The width of an optical slit is set by two opposed stainless jaws, which a spring pulls together. A small motor turns this part between them to spread them evenly. Heights are from the front face of the block that carries the motor.

- The jaws touch it with flat, parallel edges, 0.5 to 1.5 mm high.
- At the narrowest slit, 0.02 mm, the jaws rest on their own stops with these edges 12.02 mm apart. The part must not hold them off.
- At the widest slit, 2.5 mm, the edges are 14.5 mm apart. A quarter turn must cover the range.
- Narrow slits need the finest control.
- The motor's shaft is 4 mm across and ends 8.8 mm high. Its holding torque is 40 N mm.
- Each jaw presses with up to 2 N. The contact runs dry.
- A fixed pin 2.5 mm across, 9.8 mm from the shaft's axis and 7.5 mm high, serves as the home stop. Something that turns with this part must meet it.
- 1,000 a year, indoors.

Both jaws must move alike, so the cam is a symmetrical oval: 11.95 mm across its narrow way and 14.5 mm along its long way. At the narrow position it leaves 0.035 mm to each jaw, which then rests on its own stop.

The flanks are arcs of about 8.1 mm radius whose centres lie 2.1 mm off the axis. Lift therefore begins gently: after 20° the slit is only about 0.2 mm wide. Noses of 5 mm radius finish the quarter turn.

Dry brass on steel can reach a friction of 0.5. The torque then peaks near half travel, at about 2 x 2 N x (1.54 + 0.5 x 6.6) mm = 19 N mm, within the motor's 40. I use brass C360, which runs dry against stainless steel and mills cleanly. Lobes and the 4.02 mm bore are cut in one set-up, so both jaws get the same lift.

The jaws need only 1 mm of height; the cam is 8 mm thick to hold an M3 cross thread. The screw in it clamps the shaft, and its head stands out to meet the home pin.

The model, in build123d:

```python
"""Slit cam. An oval of four arcs, whose lift starts gently at the narrow end.

Its underside, z = 0, lies 0.3 mm above the block's front face.
"""

from build123d import *

CUT = Mode.SUBTRACT
UP, DOWN = (Align.CENTER, Align.CENTER, Align.MIN), (Align.CENTER, Align.CENTER, Align.MAX)
CAM_L = 14.5
CAM_W = 11.95
CAM_NOSE = 5


def at(points, z=0, plane=Plane.XY, flip=False):
    """Places on a plane, looking along its normal or against it."""
    return [plane.location * Location((x, y, z), (180 * flip, 0, 0)) for x, y in points]


def aim(point, way):
    return Plane(point, z_dir=way).location


def disc(d, z0, z1, points=((0, 0),), mode=Mode.ADD):
    with Locations(*at(points, z0)):
        Cylinder(d / 2, z1 - z0, align=UP, mode=mode)


def drill(places, d, depth):
    with Locations(*places):
        Cylinder(d / 2, depth, align=DOWN, mode=CUT)


nose, rise = CAM_L / 2 - CAM_NOSE, CAM_W / 2 - CAM_NOSE
back = (nose ** 2 - rise ** 2) / (2 * rise)
with BuildPart() as cam:
    with BuildSketch() as oval:
        for s, mode in ((1, Mode.ADD), (-1, Mode.INTERSECT)):
            with Locations(Location((0, s * back), 90 * s)):
                Circle(CAM_W / 2 + back, mode=mode)
        fillet(oval.vertices(), CAM_NOSE)
    extrude(amount=8)
    disc(4.02, 0, 8, mode=CUT)
    drill([aim((0, 7, 5), (0, 1, 0))], 3, 7)

result = cam.part
```
